Three slotted light barriers watch a burette drive: two see the ends of its stroke, and one counts the motor's turns. They need a common carrier on the drive head's side.

y runs back from the base's front wall, z up from the bench.
- The head's side face has M3 threads at (75, 119) and (116, 119), 7 mm deep. Its top is at z 125.
- Barrier centres: (85, 27.5) and (85, 107), lugs along y; (116.5, 53.25), lugs along z.
- Each barrier has two 3.2 mm lug holes 19 mm apart, lugs 3 mm thick, and a 3 mm lead from the middle of its back.
- The moving flag and the encoder disc both end 5 mm inside the side face. The forks are 10 mm deep.

The chassis floor is at z 18, and its side wall starts at y 134. A clip on the floor holds the barriers' leads and reaches under the carrier: its loop is 9.4 mm across, centred at (113, 22.7). Loads are only the pull of the leads. Dry interior, 2,000 a year.

Flag and disc end in the same plane, 5 mm inside the head's face. If the carrier lies flat on that face, the 10 mm forks overlap both by 5 mm. So one flat plate does the job, with no bends to add error to the barriers' positions.

I laser-cut it from 1.5 mm galvanised steel. All holes come from one cut, and the zinc is enough for a dry interior.

The outline covers y 70 to 123.5 and z 20.5 to 124. It clears the chassis floor by 2.5 mm and stops short of the side wall. The lower rear corner is cut away, since no barrier sits there and a full corner would hit the leads' clip. The sloping edge clears the clip's loop by 1.3 mm.

Two 3.4 mm holes take the screws into the head. Six 4.2 mm holes take self-clinching M3 nuts, because 1.5 mm of sheet is too thin for a good thread. The barriers can then be screwed on from the inner side before the plate is mounted. A 6 mm hole behind each barrier lets its lead out.

The model, in FreeCAD:

```python
"""Sensor bracket, drawn flat: x and y here are the brief's y and z. z = 0 lies on the head's side face, and the thickness rises outward."""

import FreeCAD as App
import Part
from FreeCAD import Vector

CLEAR_M3 = 3.4
CLINCH_HOLE = {3: 4.2, 4: 5.4}  # sheet holes for self-clinching nuts and standoffs
CHASSIS_T = 1
CHASSIS_Z = 17
PISTON_Y = 85
STROKE = 70
UNDERRUN = 1.5
TOP_TRIP = 1.5
FAST_MODULE, MOTOR_TEETH, LAY_WHEEL_TEETH = 0.5, 21, 75
SLOW_MODULE, LAY_PINION_TEETH, NUT_TEETH = 0.7, 18, 72
LAY_AT = (0, PISTON_Y + SLOW_MODULE * (LAY_PINION_TEETH + NUT_TEETH) / 2)
MOTOR_AT = (FAST_MODULE * (MOTOR_TEETH + LAY_WHEEL_TEETH) / 2, LAY_AT[1])
HEAD_Z = 113
HEAD_T = 12
HEAD_TOP = HEAD_Z + HEAD_T
FOOT_PLATE_Z, FOOT_PLATE_SIZE = CHASSIS_Z + CHASSIS_T, (66, 24, 6)
CROSS_SIZE = (66, 18, 10)
CROSS_Z = FOOT_PLATE_Z + FOOT_PLATE_SIZE[2] + UNDERRUN
ENCODER_Z = 53
ENCODER_T = 0.5
FORK_PITCH, FORK_LEAD_HOLE, BRACKET_T = 19, 6, 1.5
ZERO_RUN = 2  # the lower barrier trips so far above the stroke's lower end
END_FORKS = [(PISTON_Y, CROSS_Z + ZERO_RUN), (PISTON_Y, CROSS_Z + CROSS_SIZE[2] + STROKE + TOP_TRIP)]  # y and z on the sensor bracket
BRACKET_SCREWS = [(75, HEAD_Z + HEAD_T / 2), (116, HEAD_Z + HEAD_T / 2)]

FORKS = [
    *(App.Placement(Vector(y, z, 0), App.Rotation()) for y, z in END_FORKS),
    App.Placement(Vector(MOTOR_AT[1], ENCODER_Z + ENCODER_T / 2, 0), App.Rotation(Vector(0, 0, 1), 90)),
]  # bottom, top, encoder
FORK_SCREWS = [tuple(at.multVec(Vector(s * FORK_PITCH / 2, 0, 0)))[:2] for at in FORKS for s in (-1, 1)]


def polygon(points):
    corners = [Vector(x, y, 0) for x, y in points]
    return Part.Face(Part.makePolygon(corners + corners[:1]))


def holes(points, d, z0, z1):
    return [Part.makeCylinder(d / 2, z1 - z0, Vector(x, y, z0)) for x, y in points]


BRACKET_OUTLINE = [(PISTON_Y - 15, CROSS_Z - 5), (PISTON_Y + 15, CROSS_Z - 5), (MOTOR_AT[1] + 7, ENCODER_Z - 15), (MOTOR_AT[1] + 7, HEAD_TOP - 1), (PISTON_Y - 15, HEAD_TOP - 1)]

bracket = polygon(BRACKET_OUTLINE).extrude(Vector(0, 0, BRACKET_T))
bracket = bracket.makeFillet(2, [e for e in bracket.Edges if e.BoundBox.ZLength > BRACKET_T / 2])
bracket = bracket.cut(
    holes(BRACKET_SCREWS, CLEAR_M3, 0, BRACKET_T)
    + holes(FORK_SCREWS, CLINCH_HOLE[3], 0, BRACKET_T)
    + holes([tuple(at.Base)[:2] for at in FORKS], FORK_LEAD_HOLE, 0, BRACKET_T)
)

result = bracket
Part.show(result)
```
